Design the raised right-hand border of a painting machine's work table, which is wiped with solvent daily. Take x from the machine's middle, y from its front and z from the floor, in mm. The table's face is at z = 625, and screws at x = 920 with heads 3.5 high must be hidden. A column fills x over 900 from y = 55 back to y = 320; in front of that it is bevelled, and its face lies at x = 921 at y = 30. Its inner face runs straight to y = 100, then splays to x = 1000 at y = 320. A post fills x 1130 to 1230, y 970 to 1070. The cabinet's side face is at x = 1230.8, with screws at z = 610 and y = 380, 650 and 920. The cabinet holds mains electrics and is open under the border. A rear panel stands at y = 1070 and reaches z = 640. One M16 cable gland passes upright at x = 1114, y = 500. Yearly need: 200.

Solvent and wiping call for bare stainless, and the long straight edges suit one folded sheet. I use 1 mm 304, laser cut and bent.

From x = 868 the sheet climbs at 45 degrees to a flat whose top is 15 above the table, level with the rear panel. The slope wipes clean, and the flat clears the screw heads by 10.5. At the side it folds down 40 over the cabinet's face, where three 5 mm holes take the screws out of sight of the table.

The cut-out follows the column's splay with about 2 of clearance, which leaves a 30 wide strip beside its straight part. A notch clears the post by 2 as well. The sheet runs from y = 30 to 1069, just short of the rear panel. A 16.5 hole takes the gland.

The folded sheet alone would let solvent run down to the electrics: its front end is a mouth 30 wide and 14 high, and its side is open too along the column's bevel, from y = 30 to 55. So a 1 mm end plate of the same steel, 14 high, is TIG-welded in tight under the sheet. It runs 30 wide across y = 30, with its end cut to the slope, and folds back along the edge at x = 898 to y = 80.

Slope and end plate only rest on the table, and gaps of 1 to 2 stay open at column, post and rear panel. Once all of these are in place, the foot of the slope, the foot of the end plate and those gaps each get an unbroken bead of polysulphide sealant. The column's bead starts down at the table, at y = 55, so that it also shuts the 2 wide slot between end plate and column.

CAD program (build123d, mm):

```python
"""Right wing. Raised side of the table; it hides the top's screws. The origin is at the machine's x = 868, y = 0, z = 625."""

from build123d import *

X, Y, Z = Vector(1, 0, 0), Vector(0, 1, 0), Vector(0, 0, 1)
PASS = 5
FRAME_FRONT = 80
FRAME_REAR = 1070
FRAME_TOP = 624
POST_X = 1180
POST_W = 100
POST_IN, POST_OUT = POST_X - POST_W / 2, POST_X + POST_W / 2
OPENING = 900
COLUMN_D = 320
BOX_KNEE = 100
BOX_SPLAY = 100
GLAND_HOLE = 16.5
TOP_T = 1
WING_RISE = 15
WING_X = 868
WING_FRONT = 30
TABLE_Z = FRAME_TOP + TOP_T
PANEL_T = 0.8
WING_SCREWS = (380, 650, 920)
WING_SCREW_Z = 610
CURTAIN_Y = 500
CURTAIN_D = 28
CURTAIN_STRAP = (68, 24, 2)
CURTAIN_X = POST_IN - CURTAIN_STRAP[2] - CURTAIN_D / 2


def block(x, y, z, mode=Mode.ADD):
    """A box between two values on each axis."""
    with Locations(tuple(sum(r) / 2 for r in (x, y, z))):
        Box(*(abs(b - a) for a, b in (x, y, z)), mode=mode)


def boss(d, length, points, along=Z, mode=Mode.ADD):
    """Round bosses that start at the points."""
    with Locations(*(facing(p, along) for p in points)):
        Cylinder(d / 2, length, align=(Align.CENTER, Align.CENTER, Align.MIN), mode=mode)


def holes(d, depth, points, along=Z):
    boss(d, depth, points, along, Mode.SUBTRACT)


def facing(point, z, x=None):
    """A place at the point whose z axis lies along z."""
    return Plane(point, x or (Y if abs(z.X) > 0.9 else X), z).location


def about(size, middle=0):
    return middle - size / 2, middle + size / 2


def outline(plane, *points):
    """A polygon; a third number rounds that corner."""
    with BuildSketch(plane) as sketch:
        Polygon(*(p[:2] for p in points), align=None)
        for p in points:
            if len(p) > 2:
                fillet(sketch.vertices().sort_by_distance((*p[:2], 0))[0], p[2])
    return sketch.sketch


def folded(plane, t, *points, radius=None):
    """Section of a bent sheet whose metal lies left of the line. The inside radius is t unless given; a point's third number is its own."""
    line = [Vector(*p[:2]) for p in points]
    normals = [Z.cross(b - a).normalized() for a, b in zip(line, line[1:])]
    near, far = [], []
    for p, at, a, b in zip(points, line, normals[:1] + normals, normals + normals[-1:]):
        twin, r, turn = at + (a + b) * (t / (1 + a.dot(b))), p[2] if len(p) > 2 else radius or t, a.cross(b).Z
        near.append((at.X, at.Y, r + t * (turn > 0))[: 3 if turn else 2])
        far.append((twin.X, twin.Y, r + t * (turn < 0))[: 3 if turn else 2])
    return outline(plane, *near, *far[::-1])


out, column, tall = POST_OUT + PANEL_T - WING_X, OPENING - WING_X - 2, about(80)
flat = WING_RISE - TOP_T
with BuildPart() as end_plate:  # closes the front end; its top is cut to the underside of slope and flat
    extrude(folded(Plane.XY, TOP_T, (0, WING_FRONT), (column, WING_FRONT), (column, FRAME_FRONT)), WING_RISE, Z)
    under = outline(Plane.XZ, (0, 0), (2 * column, 0), (2 * column, flat), (flat, flat, TOP_T))
    extrude(under, 2 * FRAME_FRONT, Y, mode=Mode.INTERSECT)
# Polysulphide beads seal the wing to table, column, post and rear panel once all are in place
with BuildPart() as wing:
    section = folded(Plane.XZ.offset(-WING_FRONT), TOP_T, (0, 0), (flat, flat), (out, flat), (out, WING_SCREW_Z - TABLE_Z - 10))
    extrude(section, FRAME_REAR - WING_FRONT - 1, Y)
    around = outline(Plane.XY, (column, 0), (out + 5, 0), (out + 5, COLUMN_D + 2), (column + BOX_SPLAY, COLUMN_D + 2), (column, BOX_KNEE))
    extrude(around, tall[1], both=True, mode=Mode.SUBTRACT)
    block((POST_IN - WING_X - 2, out + 5), (FRAME_REAR - POST_W - 2, FRAME_REAR), tall, Mode.SUBTRACT)
    holes(PASS, TOP_T, [(out, y, WING_SCREW_Z - TABLE_Z) for y in WING_SCREWS], X)
    holes(GLAND_HOLE, TOP_T, [(CURTAIN_X - WING_X, CURTAIN_Y, flat)])
    add(end_plate.part)  # welded in tight

result = wing.part
```
